Service staff reach the turn counter of a bench coil winder through an opening 104 mm wide and 38 mm high in the housing's flat rear wall, and 2,000 covers a year are needed to close it. Four M4 weld nuts sit behind the wall on 118 x 34 mm about the opening's centre, and the flat area around it is 136 mm wide and 53 mm high. Mains electronics lie behind the wall, loose offcuts of fine wire lie about outside, and only a few watts of heat have to leave the housing. The housing is earthed, and a metal cover must be earthed with it; the M4 screws come with toothed lock washers 8 mm across.

The danger is a wire offcut falling onto live parts, so the cover is closed. Vents would let in just what it should keep out, and a few watts can leave through the steel walls.

A flat plate is enough. It is cut by laser from 1.5 mm DC01, its edges are tumbled smooth for the hand, and it is powder coated. At 130 x 50 mm with 3 mm corners it laps the opening by 13 mm at the sides and 6 mm above and below, and it stays inside the flat area.

The four 4.5 mm holes match the weld nuts. They lie beside the opening, in the wide laps, which leaves 3.75 mm of metal between each hole and the plate's edge. The powder coat insulates, so the toothed washers go under the screws' heads, where they bite through it and earth the cover. There are no bends, so the part needs only one forming step.

The model, in build123d:

```python
"""Rear cover. Closed, so that no clipped wire falls behind the power board. The housing's walls shed the heat."""

from build123d import *

CLEAR = {3: 3.4, 4: 4.5, 5: 5.5, 6: 6.6}
THIN = 1.5
COVER_W, COVER_H, COVER_SCREWS = 130, 50, (118, 34)


def grid(pitch, count=(2, 2), centre=(0, 0)):
    """Points in rows about a centre, from the lower left."""
    return [(centre[0] + (i - (count[0] - 1) / 2) * pitch[0], centre[1] + (j - (count[1] - 1) / 2) * pitch[1])
            for j in range(count[1]) for i in range(count[0])]


with BuildPart() as cover:
    with BuildSketch():
        RectangleRounded(COVER_W, COVER_H, 3)
        with Locations(*grid(COVER_SCREWS)):
            Circle(CLEAR[4] / 2, mode=Mode.SUBTRACT)
    extrude(amount=THIN)

result = cover.part
```
